The last piece at the back of a servo motor covers its encoder and carries the socket for the position cable; it must keep out splashed coolant and stand knocks, and 3,000 are needed a year. It closes a turned seat 72 mm across and 6 mm deep, with four M3 threads at 40 mm radius in a face 88 mm across. Behind that face the encoder, 50 mm across, reaches 29 mm and its plug 34 mm, and a 3.5 mm cable needs a loop of slack behind them; the M23 socket has a 25 mm square flange with four M2.5 screws on a 20 mm square and looks outwards, and the machine leaves 116 mm of length. Three clamps hold the encoder in the seat: they reach 31.9 mm from the axis, and their screws' heads stand 1.5 mm behind the face.

A deep cup with draft suits die casting in A380. It is 56 mm long with 3 mm walls, which leaves about 19 mm behind the encoder's plug for the cable's loop.

The mouth has a 71.92 mm spigot, 5.5 mm long, with a groove for a 1.5 mm O-ring. The seal lies inside the four screws, so they need none of their own.

The socket sits 42 mm back, behind the encoder's body, on a flat milled 31.5 mm from the axis, with an 18 mm port. The wall is only about 4 mm thick at the screws, and holes threaded 5.5 mm deep would break through and let water in. Two ribs inside, 4.6 mm wide and reaching 8 mm in from the flat, keep them blind.

Twelve ribs outside stiffen the cup against knocks. The one in line with the socket stops short of it.

The part in FreeCAD (millimetres):

```python
"""Encoder cap."""

import FreeCAD as App
import Part
from FreeCAD import Vector
from math import cos, radians, sin, sqrt, tan

LEAD = 0.5  # lead-in chamfer
PLAY = 0.08
DRAFT = 1.5
DIE_STOCK = 0.6
ORING_DEPTH, ORING_WIDTH = 0.75, 1.35  # of a groove, in cords
PITCH = {2.5: 0.45, 3: 0.5, 4: 0.7, 5: 0.8, 6: 1, 8: 1.25, 16: 1.5}
CORE_DRILL = {2.5: 2.05, 3: 2.5, 4: 3.3, 5: 4.2, 6: 5, 8: 6.8, 16: 14.5}
CLEARANCE = {2.5: 2.9, 3: 3.4, 4: 4.5, 5: 5.5, 6: 6.6}
DRILL_POINT = 140
RUN_OUT = 2  # pitches of drilled hole under a thread
DRUM_R = 62
COVER_CORD = 1.5
ADAPTER_R = 44
RIBS = 12
RIB_ROOT = 3.4
RIB_TIP = 2
CAP_SEAT_D = 72
CAP_L, CAP_R, CAP_WALL, CAP_FLANGE_T, CAP_CORNER, CAP_RIB_END = 56, 32, 3, 6, 2, -53
CAP_SPIGOT = 5.5
CAP_MOUTH_R = 32.5
CAP_SCREW_R = 40
CAP_SOCKET_Z, CAP_PAD_R = -42, 31.5
CAP_BOSS_W, CAP_BOSS_DEPTH = 4.6, 8  # inner ribs keep the receptacle's screw holes blind
SIGNAL_HOLES = 20
SIGNAL_PAD = 26
SIGNAL_PORT_D = 18
SIGNAL_TAP = 5.5

AXIS = Vector(0, 0, 1)


def polar(r, angle):
    return r * cos(radians(angle)), r * sin(radians(angle))


def corners(a, b):
    return [(a / 2, b / 2), (-a / 2, b / 2), (-a / 2, -b / 2), (a / 2, -b / 2)]


def taper(length, angle=DRAFT):
    return length * tan(radians(angle))


def outline(points, z):
    """A closed polygon at height z."""
    return Part.makePolygon([Vector(x, y, z) for x, y in [*points, points[0]]])


def profile(points):
    """Half the section of a round piece; a third number rounds that corner."""
    places = [Vector(p[0], 0, p[1]) for p in points]
    bends = []
    for i, corner in enumerate(places):
        if len(points[i]) == 3:
            radius = points[i][2]
            before = (places[i - 1] - corner).normalize()
            after = (places[(i + 1) % len(places)] - corner).normalize()
            half = before.getAngle(after) / 2
            middle = (before + after).normalize()
            reach = radius / tan(half)
            bends.append([corner + before * reach, corner + middle * (radius / sin(half) - radius), corner + after * reach])
        else:
            bends.append([corner])
    edges = []
    for bend, following in zip(bends, bends[1:] + bends[:1]):
        if len(bend) == 3:
            edges.append(Part.Arc(*bend).toShape())
        edges.append(Part.LineSegment(bend[-1], following[0]).toShape())
    return Part.Face(Part.Wire(edges))


def turned(section):
    """The round piece with this half section."""
    solid = section.revolve(Vector(0, 0, 0), AXIS, 360)
    if solid.Volume < 0:
        solid.reverse()
    return solid


def ring(bore, outside, z0, z1):
    return profile([(bore / 2, z0), (outside / 2, z0), (outside / 2, z1), (bore / 2, z1)])


def stock_on(cut, to_radius):
    """What the lathe takes off a casting: all from the cut out to the free end, and across to to_radius."""
    (first_r, first_z), (_, last_z) = cut[0], cut[-1]
    free = first_z + (5 if first_z > last_z else -5)
    return profile([*cut, (to_radius, last_z), (to_radius, free), (first_r, free)])


def spigot(d, end, shoulder, inside_r, outside_r):
    """The cut along a spigot: its end face, lead-in, diameter and shoulder."""
    lead = LEAD if shoulder > end else -LEAD
    return [(inside_r, end), (d / 2 - LEAD, end), (d / 2, end + lead), (d / 2, shoulder), (outside_r, shoulder)]


def o_ring_groove(d, cord, z):
    """Bottom diameter and both flanks of a groove in a spigot for a seat of diameter d."""
    return d - 2 * ORING_DEPTH * cord, z - ORING_WIDTH * cord / 2, z + ORING_WIDTH * cord / 2


def groove(bottom, z0, z1):
    return ring(bottom, bottom + 4, z0, z1)


def drilled(d, depth):
    """A blind hole down from z = 0, with the drill's point."""
    return [(d / 2, -depth), (0, -depth - d / 2 / tan(radians(DRILL_POINT / 2)))]


def tapped_hole(size, depth):
    core = CORE_DRILL[size]
    return turned(profile([(0, 2), (size / 2, 2), (size / 2, -depth), (core / 2, -depth), *drilled(core, depth + RUN_OUT * PITCH[size])]))


def pad(angle, r, width, front, rear, wall_r):
    """A flat pad that is rooted in a round wall; it grows toward the front for draft."""
    ends = []
    for z, more in ((front, taper(front - rear, 1)), (rear, 0)):
        half, root = width / 2 + more, wall_r + more
        foot = sqrt(root**2 - half**2)
        ends.append(outline([(root, 0), (foot, -half), (r + more, -half), (r + more, half), (foot, half)], z))
    return Part.makeLoft(ends, True, True).rotated(Vector(0, 0, 0), AXIS, angle)


def rib(angle, inner, front_r, front, rear_r, rear):
    """A sloping rib."""
    ends = [outline([(inner, -w / 2), (r, -w / 2), (r, w / 2), (inner, w / 2)], z) for r, w, z in ((front_r, RIB_ROOT, front), (rear_r, RIB_TIP, rear))]
    return Part.makeLoft(ends, True, True).rotated(Vector(0, 0, 0), AXIS, angle)


def boss(side, front, rear):
    """An inner rib behind two of the receptacle's screws; it grows toward the rear for draft."""
    ends = []
    slope = 2 / CAP_BOSS_W
    for z, more in ((front, 0), (rear, taper(front - rear, 1))):
        half = CAP_BOSS_W / 2 + more
        near, far = SIGNAL_HOLES / 2 - half, SIGNAL_HOLES / 2 + half
        face = CAP_PAD_R - CAP_BOSS_DEPTH - more
        back = CAP_R - 3 + more * sqrt(1 + slope**2)
        ends.append(outline([(side * near, face), (side * far, face), (side * far, back - slope * half), (side * near, back + slope * half)], z))
    return Part.makeLoft(ends, True, True)


SIGNAL_SCREWS = corners(SIGNAL_HOLES, SIGNAL_HOLES)
CAP_GROOVE = o_ring_groove(CAP_SEAT_D, COVER_CORD, CAP_SPIGOT / 2)
CAP_SPIGOT_CUT = spigot(CAP_SEAT_D - PLAY, CAP_SPIGOT, 0, CAP_MOUTH_R - 1, ADAPTER_R + 1)
CAP_PAD = App.Placement(Vector(0, CAP_PAD_R, CAP_SOCKET_Z), App.Rotation(Vector(1, 0, 0), -90))  # its Z looks outward


def encoder_cap_casting():
    s, inside, root = DIE_STOCK, CAP_R - CAP_WALL, CAP_R + taper(CAP_L - CAP_FLANGE_T)
    body = turned(profile([
        (CAP_MOUTH_R + 0.3, CAP_SPIGOT + s), (CAP_SEAT_D / 2 + s, CAP_SPIGOT + s), (CAP_SEAT_D / 2 + s + 0.2, s, 0.8), (ADAPTER_R, s),
        (ADAPTER_R - 0.2, -CAP_FLANGE_T, 1), (root, -CAP_FLANGE_T, 1), (CAP_R, -CAP_L, CAP_CORNER), (0, -CAP_L),
        (0, CAP_WALL - CAP_L), (inside, CAP_WALL - CAP_L, 1.5), (root - CAP_WALL, -CAP_FLANGE_T + 2), (CAP_MOUTH_R, -1.5)]))
    pieces = []
    for k in range(1, RIBS):
        pieces.append(rib(90 + k * 360 / RIBS, CAP_R - 1, ADAPTER_R - 1.3, -CAP_FLANGE_T + 0.5, CAP_R, CAP_RIB_END))
    pieces.append(pad(90, CAP_PAD_R + s, SIGNAL_PAD, -CAP_FLANGE_T + 0.5, CAP_SOCKET_Z - SIGNAL_PAD / 2, CAP_R - 0.8))
    for side in (1, -1):
        pieces.append(boss(side, CAP_SOCKET_Z + SIGNAL_PAD / 2, CAP_WALL / 2 - CAP_L))
    pieces.append(rib(90, CAP_R - 1, ADAPTER_R - 1.3, -CAP_FLANGE_T + 0.5, CAP_R, CAP_SOCKET_Z + SIGNAL_PAD / 2 + 2))
    for piece in pieces:
        body = body.fuse(piece)
    return body.removeSplitter()


cap = encoder_cap_casting()
cap = cap.cut(turned(stock_on(CAP_SPIGOT_CUT, DRUM_R)))
cap = cap.cut(turned(groove(*CAP_GROOVE)))
for k in range(4):
    x, y = polar(CAP_SCREW_R, 45 + k * 90)
    cap = cap.cut(Part.makeCylinder(CLEARANCE[3] / 2, CAP_FLANGE_T + 1, Vector(x, y, -CAP_FLANGE_T - 1)))
cap = cap.cut(Part.makeBox(2 * SIGNAL_PAD, 3, SIGNAL_PAD, Vector(-SIGNAL_PAD, CAP_PAD_R, CAP_SOCKET_Z - SIGNAL_PAD / 2)))
port_depth = CAP_BOSS_DEPTH + 1
cap = cap.cut(Part.makeCylinder(SIGNAL_PORT_D / 2, port_depth, Vector(0, CAP_PAD_R - port_depth, CAP_SOCKET_Z), Vector(0, 1, 0)))
for x, y in SIGNAL_SCREWS:
    place = CAP_PAD * App.Placement(Vector(x, y, 0), App.Rotation())
    cap = cap.cut(tapped_hole(2.5, SIGNAL_TAP).transformed(place.toMatrix()))

result = cap.removeSplitter()
Part.show(result)
```
